Inside a robot's balancer, three nested coil springs are squeezed between the pot's flat floor and this part, which a rod pulls toward that floor. The springs measure 215/167, 161/125 and 120/94 mm outside and inside, are 470, 460 and 450 mm long when free, and must all be squeezed by the same amount. The 40 mm rod ends in a shoulder, our datum, on the side of the springs; its M24 × 2 thread runs from 5 to 56 mm behind the shoulder and also has to take a 12 mm locknut. The part enters the pot through a 226 mm mouth. Together the springs push with 4 to 24.5 kN at every swing of the arm. 300 a year.

The free lengths differ by 10 mm from spring to spring, so the seats must step by 10 mm for all three to be squeezed alike. The part is a stepped disc, turned and tapped from C45.

The innermost spring stands on the top face, level with the rod's shoulder. The middle one sits 10 mm lower round a 122 mm step, and the outer one 20 mm lower round a 164 mm step. Each step is 3 mm smaller than its spring's bore, so it centres the coil without gripping it. The inner spring is kept in place by the middle one around it.

The rim is 222 mm, which passes the 226 mm mouth and supports the outer coil fully. The disc is 40 mm thick in the middle and 20 at the rim.

The springs push it off the rod's end, so the thread carries the load. About 35 mm of M24 engages, and the locknut behind still fits on the remaining thread.

CAD program (CadQuery, mm):

```python
"""Piston. z runs along the rod, toward the springs; the rod's shoulder lies at z = -522 (ROD_BACK)."""

import cadquery as cq

ROD_THREAD = 24
ROD_BACK = -522
PISTON_T = 40
SPRING_STEP = 10

# Each spring sits on its own step of the piston
OUTER_SPRING_BORE = 215 - 2 * 24
OUTER_SPRING_SEAT = ROD_BACK - SPRING_STEP * 2
MIDDLE_SPRING_BORE = 161 - 2 * 18
MIDDLE_SPRING_SEAT = ROD_BACK - SPRING_STEP

PISTON = (
    cq.Workplane("XY", origin=(0, 0, ROD_BACK - PISTON_T))
    .circle(111)
    .extrude(OUTER_SPRING_SEAT - (ROD_BACK - PISTON_T))
    .faces("<Z").edges().chamfer(2)
    .faces(">Z").edges().chamfer(1)
    .faces(">Z").workplane()
    .circle(OUTER_SPRING_BORE / 2 - 1.5)
    .extrude(MIDDLE_SPRING_SEAT - OUTER_SPRING_SEAT)
    .faces(">Z").edges().chamfer(1)
    .faces(">Z").workplane()
    .circle(MIDDLE_SPRING_BORE / 2 - 1.5)
    .extrude(ROD_BACK - MIDDLE_SPRING_SEAT)
    .faces(">Z").edges().chamfer(1)
    .faces(">Z").workplane()
    .hole(ROD_THREAD)
)

result = PISTON
```
